This is the front end of a flange-mounted DC servo motor, 600 a year. Stations run rearward from the mounting face, angles from the locating pin.

- Machine: 130 h7 register, 3.5 mm high; four M8 screws on a 165 mm circle at 45°; seat 160 mm square.
- A pulley hub of up to 105 mm must reach the shaft's shoulder at station 0.
- Shaft seal 47 x 7 mm from 2.5.
- Ball bearing 62 x 16 mm from 15, clamped by a flat ring with four M4 screws on a 75 mm circle at 45°.
- Motor body: 140 mm outside, shoulder at 83, spigot 132.95 mm entering 5.5 mm, with an O-ring round it.
- Six M5 studs on a 117 mm circle from 30°, reaching forward to 67; a 3 mm pin at radius 62.5.
- The winding, 104 mm across, spins from 57 rearward.
- Loads: 1.1 kN radial at the bearing, 50 N·m about the axis.
- Coolant splash, 90 °C.

Flange, bearing seat and body register must share one axis, so I make them one piece. At 600 a year a sand casting in A356 suits: the room round the winding stays as cast, all but the tips of its ribs, with 1.5° of draft and 3 mm fillets, and the rest is machined.

The flange is 141 mm square and 15 mm thick, which leaves 6.5 mm of metal outside each 9 mm hole. The register is sunk 4 mm over 110 mm, so the pulley hub reaches station 0 with 0.5 mm to spare.

The studs fall inside the room's 118.5 mm circle, so six ribs 12 mm wide carry their threads. The rib tips are cast from radius 53.8 and, left so, would clear the winding by only about 1.3 mm where the draft brings them closest. A sand-cast wall can lie 1 mm or more off the turned axis, so that gap is too small beside a winding that spins. I therefore have the tips bored to 108 mm from the rear as far as station 56, in the same clamping as the body register; that leaves 2 mm. The threads are 11.5 mm deep for 10 mm of stud, and blind.

The bearing hub ends at 30.8, 0.2 mm short of the bearing's rear face, so the ring clamps the bearing and not the hub.

The part in build123d (millimetres):

```python
"""Front housing."""

import functools
import math
from build123d import *

BODY_D = 140
FRONT_L = 83
REGISTER_D = 133
REGISTER_L = 6
EDGE, SEAM, BREAK = 0.5, 0.2, 0.3  # usual chamfer, half the one beside a seam, and the break of other edges that a hand meets
POLES = 6  # the motor's magnet poles; the tie studs lie between them
STUD_R = 58.5
STUD_START = 30
PIN_R, PIN_HOLE_L = 62.5, 5.5  # a spring pin clocks the motor body to this housing
TAPS = {2.5: (0.45, 2.05), 3: (0.5, 2.5), 4: (0.7, 3.3), 5: (0.8, 4.2), 8: (1.25, 6.8)}  # pitch, tap drill
FLANGE_SIDE, FLANGE_T, FLANGE_CORNER, FLANGE_BLEND = 141, 15, 15, 0.8
FLANGE_CIRCLE, FLANGE_HOLE = 165, 9
FLANGE_SHELTER = 12  # this far from the middle of each side, the flange's rear edge runs into the blend and needs no break
PILOT_D, PILOT_L = 130, 3.5
HUB_ROOM_D, HUB_ROOM_L = 110, 4  # sunk into the pilot, so that a pulley's hub seats on the shaft's shoulder
FRONT_ROOM_D, FRONT_FLOOR, CAST_DRAFT, CAST_FILLET = 118.5, 15, 1.5, 3
RIB_W, RIB_TIP_R = 12, 53.8  # six ribs take the tie studs
RIB_BORE_D, RIB_BORE_END = 108, 56  # their tips are bored with the register, to clear the winding
STUD_TAP_L, STUD_DRILL_L = 11.5, 14
FRONT_HUB_D = 86
SEAL_AT, SEAL_STOP_D = 2.5, 44  # the seal's spring faces the driven machine's oil
FRONT_BEARING = dict(bore=30, outside=62, width=16, inner=40.2, outer=53.5, ball=9.5)  # 6206
FRONT_BEARING_AT, FRONT_RELIEF_D, FRONT_RELIEF_L = 15, 55, 3.5
RETAINER_GAP = 0.2
RETAINER_SCREW_R = 37.5
BEARING_GRIP = 0.01
M4_TAP_L = 9
M4_DRILL_L = 11.5
SHAFT_SEAL_OD = 47  # outer diameter, of the housing's bore
SHAFT_SEAL_W = 7  # width
SPRING_PIN_D = 3  # nominal diameter: that of the drilled hole
UP = (Align.CENTER, Align.CENTER, Align.MIN)
DOWN = (Align.CENTER, Align.CENTER, Align.MAX)


def polar(radius, angle):
    return radius * math.cos(math.radians(angle)), radius * math.sin(math.radians(angle))


def circle_of(radius, count, start=0):
    return [polar(radius, start + 360 * k / count) for k in range(count)]


def slope(angle):
    return math.tan(math.radians(angle))


def half_section(*corners):
    """The sketch to revolve, from corners (diameter, z)."""
    with BuildSketch(Plane.XZ) as section:
        with BuildLine():
            Polyline(*[(d / 2, z) for d, z in corners], close=True)
        make_face()
    return section.sketch


@functools.cache
def tapped_hole(size, thread_l, drill_l):
    """Cuts a blind thread down from z = 0, with the tap drill's hole beyond it."""
    core = TAPS[size][1]
    with BuildPart() as hole:
        revolve(half_section((0, 0), (size, 0), (size, -thread_l), (core, -thread_l), (core, -drill_l), (0, -drill_l - core / 2 * slope(20))), Axis.Z)
    return hole.part


def edge_break(path, z=0):
    """Cuts the break of an edge that lies at height z along a path, with the metal below it and on its right."""
    path = Pos(0, 0, z) * path
    with BuildPart() as wedge:
        with BuildSketch(Plane(origin=path @ 0, x_dir=(path % 0).cross(Axis.Z.direction), z_dir=-(path % 0))):
            Polygon((-BREAK / 2, -1.5 * BREAK), (1.5 * BREAK, BREAK / 2), (-BREAK / 2, BREAK / 2), align=None)
        sweep(path=path)
    return wedge.part


FRONT_BEARING_END = FRONT_BEARING_AT + FRONT_BEARING["width"]
FRONT_HUB_END = FRONT_BEARING_END - RETAINER_GAP
FRONT_SEAT = FRONT_L - REGISTER_L
RETAINER_SCREWS = circle_of(RETAINER_SCREW_R, 4, 45)
SEAL_END = SEAL_AT + SHAFT_SEAL_W
LEAD_IN_D, LEAD_IN_L = 0.8, 1.1  # 20 degrees, for O-rings and the shaft seal
FRONT_OUTSIDE = [(BODY_D - 4 * SEAM, FRONT_L), (BODY_D, FRONT_L - 2 * SEAM), (BODY_D, FLANGE_T)]
FRONT_REGISTER = [(REGISTER_D + LEAD_IN_D, FRONT_L), (REGISTER_D, FRONT_L - LEAD_IN_L), (REGISTER_D, FRONT_SEAT)]
FRONT_BORE_D = FRONT_BEARING["outside"] - BEARING_GRIP
FRONT_BORE = [(FRONT_BORE_D + 4 * EDGE, FRONT_HUB_END), (FRONT_BORE_D, FRONT_HUB_END - 2 * EDGE), (FRONT_BORE_D, FRONT_BEARING_AT),
              (FRONT_RELIEF_D, FRONT_BEARING_AT), (FRONT_RELIEF_D, FRONT_BEARING_AT - FRONT_RELIEF_L), (SEAL_STOP_D, FRONT_BEARING_AT - FRONT_RELIEF_L)]
HUB_ROOM_END = HUB_ROOM_L - PILOT_L
SEAL_BORE = [(HUB_ROOM_D + 2 * EDGE, -PILOT_L), (HUB_ROOM_D, EDGE - PILOT_L), (HUB_ROOM_D, HUB_ROOM_END),
             (SHAFT_SEAL_OD + LEAD_IN_D, HUB_ROOM_END), (SHAFT_SEAL_OD, HUB_ROOM_END + LEAD_IN_L), (SHAFT_SEAL_OD, SEAL_END), (SEAL_STOP_D, SEAL_END)]
FRONT_PILOT = [(PILOT_D - 2 * EDGE, -PILOT_L), (PILOT_D, EDGE - PILOT_L), (PILOT_D, 0)]


def front_room_outline(z):
    """The cast room's section at height z: a circle less six ribs, all drafted."""
    lean = (FRONT_SEAT - z) * slope(CAST_DRAFT)
    with BuildSketch(Plane.XY.offset(z)) as outline:
        Circle(FRONT_ROOM_D / 2 - lean)
        with PolarLocations(RIB_TIP_R + RIB_W, POLES, STUD_START):
            SlotCenterToCenter(RIB_W, RIB_W + 2 * lean, mode=Mode.SUBTRACT)
        fillet([v for v in outline.vertices() if math.hypot(v.X, v.Y) > FRONT_ROOM_D / 2 - lean - 0.01 and abs(v.Y) > 1], CAST_FILLET + lean / 2)
    return outline.sketch


@functools.cache
def front_room(top=FRONT_L, hub_end=FRONT_HUB_END):
    """The room for the front winding overhang, round the bearing hub."""
    root = FRONT_HUB_D + 2 * (FRONT_HUB_END - FRONT_FLOOR) * slope(CAST_DRAFT)
    with BuildPart() as room:
        loft([front_room_outline(FRONT_FLOOR), front_room_outline(top)], ruled=True)
        with Locations((0, 0, FRONT_FLOOR)):
            Cone(root / 2, root / 2 - (hub_end - FRONT_FLOOR) * slope(CAST_DRAFT), hub_end - FRONT_FLOOR, align=UP, mode=Mode.SUBTRACT)
        fillet(room.faces().sort_by(Axis.Z)[0].edges(), CAST_FILLET)
    return room.part


def flange_corner(out=0):
    """The flange's outline round one corner, clockwise, or a line so far outside it."""
    side = FLANGE_SIDE / 2 + out
    with BuildLine() as corner:
        FilletPolyline((FLANGE_SHELTER, side), (side, side), (side, FLANGE_SHELTER), radius=FLANGE_CORNER + out)
    return corner.wire()


with BuildPart() as housing:
    with BuildSketch(Plane.XZ) as section:
        with BuildLine():
            Polyline((0, 0), (0, FRONT_L), *[(d / 2, z) for d, z in FRONT_OUTSIDE], (FLANGE_SIDE, FLANGE_T), (FLANGE_SIDE, 0), close=True)
        make_face()
        fillet(section.vertices().sort_by_distance((BODY_D / 2, FLANGE_T))[0], FLANGE_BLEND)
    revolve(axis=Axis.Z)
    with BuildSketch():
        RectangleRounded(FLANGE_SIDE, FLANGE_SIDE, FLANGE_CORNER)
        with PolarLocations(FLANGE_CIRCLE / 2, 4, 45):
            Circle(FLANGE_HOLE / 2, mode=Mode.SUBTRACT)
    extrude(amount=FRONT_L, mode=Mode.INTERSECT)
    chamfer(housing.faces().sort_by(Axis.Z)[0].edges(), EDGE)
    with PolarLocations(0, 4):
        add(edge_break(flange_corner(), FLANGE_T), mode=Mode.SUBTRACT)
    with Locations((0, 0, FLANGE_T)), PolarLocations(FLANGE_CIRCLE / 2, 4, 45):
        Cone(FLANGE_HOLE / 2, FLANGE_HOLE / 2 + BREAK, BREAK, align=DOWN, mode=Mode.SUBTRACT)
    revolve(half_section((0, -PILOT_L), *FRONT_PILOT, (0, 0)), Axis.Z)
    add(front_room(), mode=Mode.SUBTRACT)
    revolve(half_section((0, FRONT_L), *FRONT_REGISTER, (RIB_BORE_D, FRONT_SEAT), (RIB_BORE_D, RIB_BORE_END), (0, RIB_BORE_END)), Axis.Z, mode=Mode.SUBTRACT)
    revolve(half_section((0, FRONT_HUB_END), *FRONT_BORE, *SEAL_BORE[::-1], (0, -PILOT_L)), Axis.Z, mode=Mode.SUBTRACT)
    with Locations(*[(*p, FRONT_HUB_END) for p in RETAINER_SCREWS]):
        add(tapped_hole(4, M4_TAP_L, M4_DRILL_L), mode=Mode.SUBTRACT)
    with Locations((0, 0, FRONT_SEAT)):
        with PolarLocations(STUD_R, POLES, STUD_START):
            add(tapped_hole(5, STUD_TAP_L, STUD_DRILL_L), mode=Mode.SUBTRACT)
        with Locations((PIN_R, 0)):
            Cylinder(SPRING_PIN_D / 2, PIN_HOLE_L, align=DOWN, mode=Mode.SUBTRACT)

result = housing.part
```
